Where a camper cabinet deepens for its fridge, an upright separates cupboard from fridge and carries a worktop whose underside is 728 above the floor and whose front edge is 515 from the van's wall. Distances here are from the wall, then the floor: on the cupboard side it meets a 15 mm front frame (outer face at 395), rails at 12 to 27 (heights 14 to 84 and 658 to 728), and 5 mm shelf pins at 55 and 255 (heights 286, 350, 414), each level with a locking pin at 155, 17.5 higher. A 50 mm wide floor angle stands on that side too, its middle at 80, with two M5 bolt holes 26 apart and 32 up. On the other side are a rail at 12 to 27 (30 to 100), a shelf with its underside at 525, and a 17.8 kg fridge, flat against the panel, with M5 threads at 170 and 280 (heights 100 and 490). It sees 66 kg from above and 1 g in any horizontal direction; 300 a year.

One full-height board does all this: 15 mm birch plywood, 505 x 728 mm, which leaves the worktop 10 mm of overhang. It is drilled on both faces and then bored in its top edge for two cams and a dowel.

Bolt and dowel holes are 12 deep, so two opposite each other would meet inside 15 mm. The low rails' fixings are therefore staggered: 33 and 65 up on the cupboard side, 49 and 81 on the other.

The fridge's four holes are 8 mm for M5 screws, so each screw can float 1.5 mm to find its thread. At 1 g the fridge pulls 175 N, or 44 N a screw. The two bolts for a floor angle have their heads countersunk on the fridge side, so that face stays flat. Pin holes are 4.9 mm, so the 5 mm pins press in.

The model, in FreeCAD:

```python
"""Step panel.

x runs toward the van's wall, which is at x = 420, so a distance from the wall is 420 - x.
y is the height above the floor; z runs from the fridge side (0) to the cupboard side (15).
"""

import FreeCAD as App
import Part
from FreeCAD import Vector

PLY = 15
HEIGHT = 743
DEPTH, STEP = 420, 85  # the narrow section, and how much deeper the fridge section is
TOP = HEIGHT - PLY  # underside of the worktop
BAY_H = 525  # fridge bay
FRONT_X = 25  # the front frame stands back to take the folded table
RAIL_H, RAIL_X = 70, 393  # rear rails
LOW_RAIL_Z, TIE_Z = 30, 14  # behind the fridge, and behind the cupboards, which stand on the van's floor
PIN_D, PIN_L, PIN_XS, PIN_ZS = 5, 20, (165, 365), (286, 350, 414)
PIN_HOLE = 4.9
PIN_SEAT_DEPTH = 3
LOCK_X, LOCK_RISE = 265, PLY - PIN_SEAT_DEPTH + PIN_D + 0.5  # a pin over each end keeps the shelf in its seats
CAM_D, CAM_DEPTH, CAM_EDGE = 15, 12, 24
BOLT_HOLE = 8
BOLT_PILOT = 5
BOLT_THREAD_L = 11
CAM_ZS, DEEP_CAM_XS = (100, 364, 604), (-20, 290)
RAIL_PITCH = 32
DOWEL_D, DOWEL_L, DOWEL_IN = 6, 30, 12
DOWEL_ZS, DEEP_DOWEL_XS, TOP_DOWEL_X = (190, 500), (12, 340), 205
M5_CLEAR = 5.5
M5_HEAD = 11.2
ANGLE_PITCH = 26
ANGLE_BOLT_Z = 32
ANCHOR_X = 340
FRIDGE_SCREW_XS = (140, 250)
FRIDGE_SCREW_ZS = (100, 490)
FRIDGE_SCREW_CLEAR = 8
PIN_SPOTS = [*[(x, 0) for x in PIN_XS], (LOCK_X, LOCK_RISE)]


def pair(pitch):
    return -pitch / 2, pitch / 2


def rail_spots(z):
    """Points for a rail's end: a cam's bolt, then the dowel below it."""
    return [(RAIL_X + PLY / 2, z + RAIL_H / 2 - dz) for dz in pair(RAIL_PITCH)]


def drill(side, spots, diameter, depth):
    """Cylinders that go into the panel from one of its sides."""
    level, direction = side
    return [Part.makeCylinder(diameter / 2, depth, Vector(x, y, level), direction) for x, y in spots]


FRAME_X = FRONT_X + PLY / 2
SHELF_Y = BAY_H + PLY / 2
TOP_RAIL, LOW_RAIL, CUPBOARD_RAIL = [rail_spots(z) for z in (TOP - RAIL_H, LOW_RAIL_Z, TIE_Z)]

CUPBOARD_SIDE = PLY, Vector(0, 0, -1)
FRIDGE_SIDE = 0, Vector(0, 0, 1)

panel = Part.makeBox(DEPTH + STEP, TOP, PLY, Vector(-STEP, 0, 0))

# cupboard side: front frame, top rail and cupboard rail
bolts = [*[(FRAME_X, z) for z in CAM_ZS[::2]],  # none at 364, behind the post that carries a door's hinges
         TOP_RAIL[0], CUPBOARD_RAIL[0]]
dowels = [*[(FRAME_X, z) for z in DOWEL_ZS], TOP_RAIL[1], CUPBOARD_RAIL[1]]
panel = panel.cut(
    drill(CUPBOARD_SIDE, bolts, BOLT_PILOT, BOLT_THREAD_L + 1)
    + drill(CUPBOARD_SIDE, dowels, DOWEL_D, DOWEL_IN)
)

# shelf pins and the fridge's screws
pins = [(x, z + rise) for x, rise in PIN_SPOTS for z in PIN_ZS]
screws = [(x, z) for x in FRIDGE_SCREW_XS for z in FRIDGE_SCREW_ZS]
panel = panel.cut(
    drill(CUPBOARD_SIDE, pins, PIN_HOLE, PIN_L / 2)
    + drill(CUPBOARD_SIDE, screws, FRIDGE_SCREW_CLEAR, PLY)
)

# fridge side: low rail, fridge shelf and the worktop's cams
bolts = [LOW_RAIL[0], *[(x, SHELF_Y) for x in DEEP_CAM_XS]]
dowels = [LOW_RAIL[1], *[(x, SHELF_Y) for x in DEEP_DOWEL_XS]]
cams = [(x, TOP - CAM_EDGE) for x in DEEP_CAM_XS]
panel = panel.cut(
    drill(FRIDGE_SIDE, bolts, BOLT_PILOT, BOLT_THREAD_L + 1)
    + drill(FRIDGE_SIDE, dowels, DOWEL_D, DOWEL_IN)
    + drill(FRIDGE_SIDE, cams, CAM_D, CAM_DEPTH)
)

# floor anchor, countersunk from the fridge side
anchors = [(ANCHOR_X + dx, ANGLE_BOLT_Z) for dx in pair(ANGLE_PITCH)]
panel = panel.cut(drill(FRIDGE_SIDE, anchors, M5_CLEAR, PLY))
panel = panel.cut([Part.makeCone(M5_HEAD / 2, 0, M5_HEAD / 2, Vector(x, y, 0)) for x, y in anchors])

# top edge: bolts and dowel of the worktop
down = Vector(0, -1, 0)
panel = panel.cut([
    *[Part.makeCylinder(BOLT_HOLE / 2, CAM_EDGE - 4, Vector(x, TOP, PLY / 2), down) for x in DEEP_CAM_XS],
    Part.makeCylinder(DOWEL_D / 2, DOWEL_L - DOWEL_IN + 1, Vector(TOP_DOWEL_X, TOP, PLY / 2), down),
])

result = panel
Part.show(result)
```
